One beam in front of a transformer's lower yoke and one behind squeeze the core and carry three coils. We need 1,000 a year.

Measure x from the core's middle, heights from the yoke's axis, depth outward from the face on the ties.

- Ties: 35.6 mm pins at 0 and ±435, height 0, pulling up 4.5 mm inside the datum face.
- M12 studs: 12 kN at ±537, height +26; 5 kN at ±568, height −26. Their nuts bear on plates 97 × 72 mm.
- Coils: six supports at height +60, 25 mm deep, at ±120, ±315 and ±555, each with a 15 mm spigot and pressed with 3 kN.
- Rubber packers at ±218: 3.4 kN outward each.
- Foot brackets: ±410, height −60, 25 mm deep; they take the weight.
- Site earth: 30 mm boss on the datum face at 625.

All three ties must be pressed. Indoors, stored to −25 °C.

The coils press 25 mm outside the face and the ties pull 4.5 mm inside it, so the beam is rolled by 6 × 3 kN × 29.5 mm = 531 N·m. That calls for a closed section: S235 tube, 120 × 50 × 5 mm, sawn to 1,340 mm. An open channel of this size has under a hundredth of its torsional stiffness.

The studs bend it over the outer ties with 12 × 102 + 5 × 133 = 1,890 N·m, about 100 MPa at the pin hole. A straight tube would then bow some 1.3 mm off the centre tie, more with the packers' push. I camber it 2.2 mm, drill it in a jig that holds it straight, and let the studs do the same.

Stud plates slide in through the open ends, and 30 mm holes in the outer wall admit a socket. The 36 mm pin holes have a 3 mm weld groove, so the bead can be dressed flush under the tie. Six 16 mm holes take the spigots.

CAD program (OpenSCAD, mm):

```openscad
// Lower clamp. The origin is the tube's middle, so the face on the ties lies at y = 25, and depth from it runs toward -y.

$fn = 96;
eps = 0.01;

FOOT_H = 50;
DAMPER_T = 5;
BRACKET_H = 30;
LIMB_PITCH = 435;
LIMBS = [-LIMB_PITCH, 0, LIMB_PITCH];
PACKETS = [[180, 50], [170, 64], [155, 77], [135, 89], [115, 98], [95, 106]];  // sheet width and half stack, 323 cm2 net
CORE_W = PACKETS[0][0];
CORE_Y = PACKETS[len(PACKETS) - 1][1];
LOWER_YOKE_Z = FOOT_H + DAMPER_T + CORE_W / 2;
TIE_T = 8;
TIE_INSULATION_T = 5;
TIE_WRAP_T = 0.5;
TIE_STACK = TIE_INSULATION_T + TIE_T + 2 * TIE_WRAP_T;
PIN_SEAT = 36;
PIN_WELD = 3;  // depth of the weld groove round it in the clamp's wall
CLAMP_L = 1340;
CLAMP_H = 120;
CLAMP_D = 50;
CLAMP_WALL = 5;
CLAMP_R = 8;
CLAMP_IN = CORE_Y + TIE_STACK;
CLAMP_Y = CLAMP_IN + CLAMP_D / 2;
LOWER_CLAMP_Z = FOOT_H + DAMPER_T + BRACKET_H + CLAMP_H / 2;
LOWER_STUDS = [for (side = [-1, 1], p = [[537, 26], [568, -26]]) [side * p[0], p[1]]];  // from the clamp's middle
ACCESS_D = 30;
ARC_Y = 25;  // the coils are oblong: their two arcs are centred this far before and behind the limb's axis
LOWER_BLOCK_ANGLE = 45;
SPIGOT_R = (CLAMP_Y - ARC_Y) / cos(LOWER_BLOCK_ANGLE);
SPIGOT_XS = [for (x = LIMBS, side = [-1, 1]) x + side * SPIGOT_R * sin(LOWER_BLOCK_ANGLE)];
SPIGOT_HOLE = 16;
CLEARANCE = [[4, 4.5], [5, 5.5], [10, 11], [12, 13.5]];

module rounded_rectangle(w, h, r) {
    offset(r = r) square([w - 2 * r, h - 2 * r], center = true);
}

// Cutter that goes down from z = 0.
module hole(r, depth) {
    translate([0, 0, -depth - eps]) cylinder(r = r, h = depth + 2 * eps);
}

// Hole with a 90 degree countersink.
module countersunk_hole(r, sink_r, depth) {
    hole(r, depth);
    translate([0, 0, r - sink_r]) cylinder(r1 = r, r2 = sink_r + eps, h = sink_r - r + eps);
}

module facing_front(x, y, z) {
    translate([x, y, z]) rotate([90, 0, 0]) children();
}

module facing_rear(x, y, z) {
    translate([x, y, z]) rotate([-90, 0, 0]) children();
}

// A yoke clamp along x, as the studs draw it straight, its +y wall toward the core.
// The stud plates bear on the inside of that wall.
module clamp_tube(studs, pin_z) {
    difference() {
        rotate([90, 0, 90])
            linear_extrude(height = CLAMP_L, center = true)
                difference() {
                    rounded_rectangle(CLAMP_D, CLAMP_H, CLAMP_R);
                    rounded_rectangle(CLAMP_D - 2 * CLAMP_WALL, CLAMP_H - 2 * CLAMP_WALL, CLAMP_R - CLAMP_WALL);
                }
        for (p = studs) {
            facing_front(p[0], -CLAMP_D / 2, p[1]) hole(ACCESS_D / 2, CLAMP_WALL);
            facing_rear(p[0], CLAMP_D / 2, p[1]) hole(lookup(12, CLEARANCE) / 2, CLAMP_WALL);
        }
        for (x = LIMBS)
            facing_rear(x, CLAMP_D / 2, pin_z)
                countersunk_hole(PIN_SEAT / 2, PIN_SEAT / 2 + PIN_WELD, CLAMP_WALL);
    }
}

difference() {
    clamp_tube(LOWER_STUDS, LOWER_YOKE_Z - LOWER_CLAMP_Z);
    for (x = SPIGOT_XS)
        translate([x, 0, CLAMP_H / 2]) hole(SPIGOT_HOLE / 2, CLAMP_WALL);
}
```
